This wheel drives a rover's rubber track; two are needed this year. It should give about 0.1 m/s at 58 rpm.

All positions are from the track's middle plane. The track has a 1.2 mm band with windows 3 mm long and 3.6 mm wide at 6.8 mm pitch, measured in the middle of the band. Guide lugs 1.4 mm high stand either side, their inner faces 8 mm apart.

The shaft is a steel hexagon, 3 mm across flats, that ends 6 mm outboard. Its last 4 mm is round, with two saw-tooth barbs of 2.9 mm diameter. The gearbox's bearing boss ends 19.4 mm inboard, and nothing may stand out past the track's edge at 9 mm outboard.

A jammed track loads it with 0.28 N m, or 17 N at the band. It must go on by hand pressure and stay on.

At 58 rpm, 15 teeth at 6.8 mm pitch give 99 mm/s. They also set the tread: 15 x 6.8 / 2π, less half the band, is 15.6 mm.

The wheel is printed in PA12. Each tooth is 2.8 mm wide and about 2.4 mm thick at the tread, so it enters the window with play. A 17 N pull at the band's outer face bends its root with 17 x 1.2 / 2.6, about 8 MPa.

The torque goes through 6 mm of hexagon, made 0.04 mm tight. If half of each flat carries, the pressure is a little over 20 MPa, which the nylon can bear. Behind it a round seat, reamed to 2.8 mm, takes the barbs; they bite 0.05 mm a side and hold the wheel on. The shaft's tip bottoms there and sets the position.

Printing holds bores this small only to about 0.1 mm, so if printed to finished size the hexagon could come out loose or too tight for the hand, and the seat too wide for the barbs. Both are therefore printed 0.2 mm smaller, at 2.76 and 2.6 mm. Then the hexagon is broached to 2.96 mm with a hexagon key ground square and stoned to that size. The key must stop 14 mm in from the hub's inner end, where the hexagon ends: any deeper, it would cut the seat wider than the 2.9 mm barbs. Last, the seat is reamed to 2.8 mm and the shavings are blown out, so that the shaft's tip can bottom.

A tapered entry, 8 mm long, guides the hexagon in. The tread is 7 mm wide between the lugs, and three ribs stiffen the 1.6 mm web.

The model, in CadQuery:

```python
"""Sprocket."""

import math
import cadquery as cq

TAPER = 1  # degrees, on the tread, rim and hub
LEAD_IN, ROOT_FILLET = 0.3, 0.5
TRACK_Y = 44.5
SPROCKET_R = 15.6
TREAD_W, WHEEL_W, RIM_STEP, RIM_T, WHEEL_WEB = 7, 11.6, 1.6, 1.2, 1.6
WEB_HOLE = 3.6
SPROCKET_HOLE_R = 8.3
SPROCKET_TEETH, TOOTH_H, TOOTH_W, TOOTH_FOOT, TOOTH_TIP = 15, 1.9, 2.8, 2.6, 1
SPROCKET_HUB_D, SPROCKET_HUB_L, SPROCKET_NOSE, SPROCKET_GRIP = 7.4, 12, 7.5, 6
SPROCKET_PRESS, BARB_SEAT = 0.04, 2.8  # the flats carry the torque; the shaft's barbs bite into a round seat behind them
BORE_STOCK = 0.2  # both bores are printed this much smaller, then broached and reamed to size
HEX_AF, OUTPUT_L, OUTPUT_Y = 3, 50, 0.5  # the shaft's hexagon, its length, and its inner end, which like TRACK_Y is measured from the rover's middle plane
BARBS = 2
BARB_PITCH = 2
BARBED_L = BARBS * BARB_PITCH


def slope(height, degrees=TAPER):
    return height * math.tan(math.radians(degrees))


def turned(points):
    """Revolves the section (radius, z) about z."""
    return cq.Workplane("XZ").polyline(points).close().revolve(360, (0, 0), (0, 1))


def across_corners(across_flats):
    return across_flats / math.cos(math.radians(30))


def rim_section(tread):
    """Web, rim and raised tread of a wheel: the track's lugs run on both sides of the tread."""
    rim, edge, step = tread - RIM_STEP, WHEEL_W / 2, TREAD_W / 2
    half = [(tread - slope(step), step - LEAD_IN), (tread - LEAD_IN, step), (rim + slope(edge - step), step), (rim, edge - LEAD_IN), (rim - LEAD_IN, edge),
            (rim - RIM_T, edge), (rim - RIM_T - slope(edge), WHEEL_WEB / 2), (0, WHEEL_WEB / 2)]
    return [(r, -z) for r, z in reversed(half)] + [(tread, 0)] + half


def is_web_corner(edge):
    """The round inside corners on both faces of a wheel's web."""
    return edge.geomType() == "CIRCLE" and abs(abs(edge.Center().z) - WHEEL_WEB / 2) < 0.01


hub, web, seat = SPROCKET_HUB_D / 2, WHEEL_WEB / 2, OUTPUT_Y + OUTPUT_L - TRACK_Y
root, tip, grip = SPROCKET_R - 0.3, SPROCKET_R + TOOTH_H, seat - BARBED_L

sprocket = turned(rim_section(SPROCKET_R)).union(
    turned([(0, -SPROCKET_HUB_L), (hub - slope(SPROCKET_HUB_L), -SPROCKET_HUB_L), (hub, 0), (hub - slope(SPROCKET_NOSE), SPROCKET_NOSE), (0, SPROCKET_NOSE)])
)
sprocket = sprocket.faces(">Z").edges().fillet(0.8)
sprocket = sprocket.edges().filter(is_web_corner).fillet(ROOT_FILLET)

# teeth
tooth = (
    cq.Workplane("XY", origin=(0, 0, -TOOTH_W / 2))
    .polyline([(root, -TOOTH_FOOT / 2), (tip, -TOOTH_TIP / 2), (tip, TOOTH_TIP / 2), (root, TOOTH_FOOT / 2)])
    .close()
    .extrude(TOOTH_W)
)
for i in range(SPROCKET_TEETH):
    sprocket = sprocket.union(tooth.rotate((0, 0, 0), (0, 0, 1), 360 * i / SPROCKET_TEETH))

# spokes, and a bead round each hole
spokes = (
    cq.Workplane("XY", origin=(0, 0, web))
    .polarArray((hub + SPROCKET_R - RIM_STEP - RIM_T) / 2, 0, 360, 3)
    .rect(SPROCKET_R - RIM_STEP - hub, RIM_T)
    .extrude(1.5)
)
beads = (
    cq.Workplane("XY", origin=(0, 0, web))
    .polarArray(SPROCKET_HOLE_R, 60, 360, 3)
    .circle(WEB_HOLE / 2 + 1)
    .extrude(1.5)
)
holes = (
    cq.Workplane("XY", origin=(0, 0, -WHEEL_W / 2))
    .polarArray(SPROCKET_HOLE_R, 60, 360, 3)
    .circle(WEB_HOLE / 2)
    .extrude(WHEEL_W)
)
sprocket = sprocket.union(spokes).union(beads).cut(holes)

# the shaft's tip bottoms in the seat of its barbs
barb_seat = cq.Workplane("XY", origin=(0, 0, grip)).circle((BARB_SEAT - BORE_STOCK) / 2).extrude(BARBED_L)
# once broached, pressed on the 3 mm hexagon
hex_bore = (
    cq.Workplane("XY", origin=(0, 0, grip - SPROCKET_GRIP))
    .polygon(6, across_corners(HEX_AF - SPROCKET_PRESS - BORE_STOCK))
    .extrude(SPROCKET_GRIP)
)
# the tapered way in
way_in = (
    cq.Workplane("XY", origin=(0, 0, -SPROCKET_HUB_L))
    .polygon(6, across_corners(HEX_AF + 0.3))
    .workplane(offset=SPROCKET_HUB_L + grip - SPROCKET_GRIP)
    .polygon(6, across_corners(HEX_AF))
    .loft(ruled=True)
)
mouth = cq.Solid.makeCone(2.1, 1.4, 0.7, cq.Vector(0, 0, -SPROCKET_HUB_L))

result = sprocket.cut(barb_seat).cut(hex_bore).cut(way_in).cut(mouth)
```
